- Holds a row of loose scraper fingers against the side wall of a shredding chamber, from above or from below.
- Distances are from shaft height, and from the wall's inner face. The fingers' backs end in a sloping flank: 196.4 from shaft height at the wall, 182 at 25 mm off it.
- The wall has a groove 5 deep and 20 wide whose far flank lies at 262.
- Three stand end to end, at 360 pitch. Each must come off alone to free its own fingers.
- At both ends of the row, from 535 off its middle, fixed end liners leave only the first 30 mm off the wall free.
- It can be tightened only from outside the wall, which is 30 thick, through two 17.5 holes 180 apart and 212 from shaft height.
- When the machine reverses into a jam, the fingers push it away from shaft height with up to 116 kN.
- Wet, gritty waste; 480 a year.

The rail works as a wedge. Its nose has a 30 degree bevel that matches the fingers' flanks, so pulling the rail to the wall pulls the fingers there too.

The side thrust should not reach the bolts as shear. A heel 15 wide therefore drops 5 into the wall's groove and abuts its far flank. At 116 kN over 5 x 348 mm it bears with 67 MPa, easy for S355. The rest of the sole is relieved by 1.5, so the rail rocks on its heel and always closes on the fingers.

Two M16 threads, 180 apart, take bolts from outside. The 28.5 mm of steel there gives them full thread. The length of 348 leaves 12 mm to the next rail, and the finger across each joint still bears on both rails.

The end liners set that length. A rail of 358 would fill its bay to 2 mm, but the two outer ones would end 539 from the row's middle, 4 mm behind the liners and with no play there, so they would catch and not come off alone. At 348 they end at 534, 1 mm short of the liners.

It is sawn from 80 x 35 bright bar. Relief, bevel and threads are milled in one set-up from the heel's edge, which keeps bevel and heel in step.

The part in FreeCAD (millimetres):

```python
"""Clamp rail. About its bolts: y = 0 lies 212 from shaft height, and y points away from it; z points to the wall, whose inner face is at z = 25. It rocks on its heel, which abuts the flank of a groove in the wall, and wedges the fingers onto the wall."""

import FreeCAD as App
import Part
from FreeCAD import Vector
from math import radians, tan

SIDES = (-1, 1)
BOLT_PITCH = 180
FINGER_RAIL_T = 25
CLAMP_RAIL_W, CLAMP_RAIL_L, CLAMP_RAIL_NOSE = 80, 2 * BOLT_PITCH - 12, 30  # one to each bay of the wall; the outer two end short of the end liners
CLAMP_RAIL_BEVEL, CLAMP_RAIL_LAND, CLAMP_RAIL_HEEL, CLAMP_RAIL_RELIEF = 30, 5, 15, 1.5
HEEL_GROOVE_DEPTH = 5


def outline(points, x):
    points = [Vector(x, y, z) for y, z in points]
    return Part.Face(Part.makePolygon(points + points[:1]))


def block(x, y, z):
    """A box between two values of each coordinate."""
    return Part.makeBox(x[1] - x[0], y[1] - y[0], z[1] - z[0], Vector(x[0], y[0], z[0]))


def boss(d, z0, z1, at):
    """Cylinders square to a plane, between two heights above it."""
    return [Part.makeCylinder(d / 2, z1 - z0, Vector(x, y, z0)) for x, y in at]


CLAMP_RAIL_BOLTS_Y = [s * BOLT_PITCH / 2 for s in SIDES]
DOVETAIL_RISE = FINGER_RAIL_T * tan(radians(CLAMP_RAIL_BEVEL))
CLAMP_RAIL_SOLE = FINGER_RAIL_T + HEEL_GROOVE_DEPTH


def clamp_rail_cuts():
    """Sections of the relief beside the heel, and of the bevel that lies over the dovetails."""
    edge, heel, floor = -CLAMP_RAIL_NOSE, CLAMP_RAIL_W - CLAMP_RAIL_NOSE - CLAMP_RAIL_HEEL, FINGER_RAIL_T - CLAMP_RAIL_RELIEF
    return [[(edge, floor), (heel, floor), (heel, CLAMP_RAIL_SOLE), (edge, CLAMP_RAIL_SOLE)], [(edge, 0), (edge + DOVETAIL_RISE, FINGER_RAIL_T), (edge, FINGER_RAIL_T)]]


rail = block((-CLAMP_RAIL_L / 2, CLAMP_RAIL_L / 2), (-CLAMP_RAIL_NOSE, CLAMP_RAIL_W - CLAMP_RAIL_NOSE), (-CLAMP_RAIL_LAND, CLAMP_RAIL_SOLE))
for hole in boss(16, -CLAMP_RAIL_LAND, CLAMP_RAIL_SOLE, [(y, 0) for y in CLAMP_RAIL_BOLTS_Y]):  # M16
    rail = rail.cut(hole)
for section in clamp_rail_cuts():
    rail = rail.cut(outline(section, -CLAMP_RAIL_L).extrude(Vector(2 * CLAMP_RAIL_L, 0, 0)))

result = rail.removeSplitter()
Part.show(result)
```
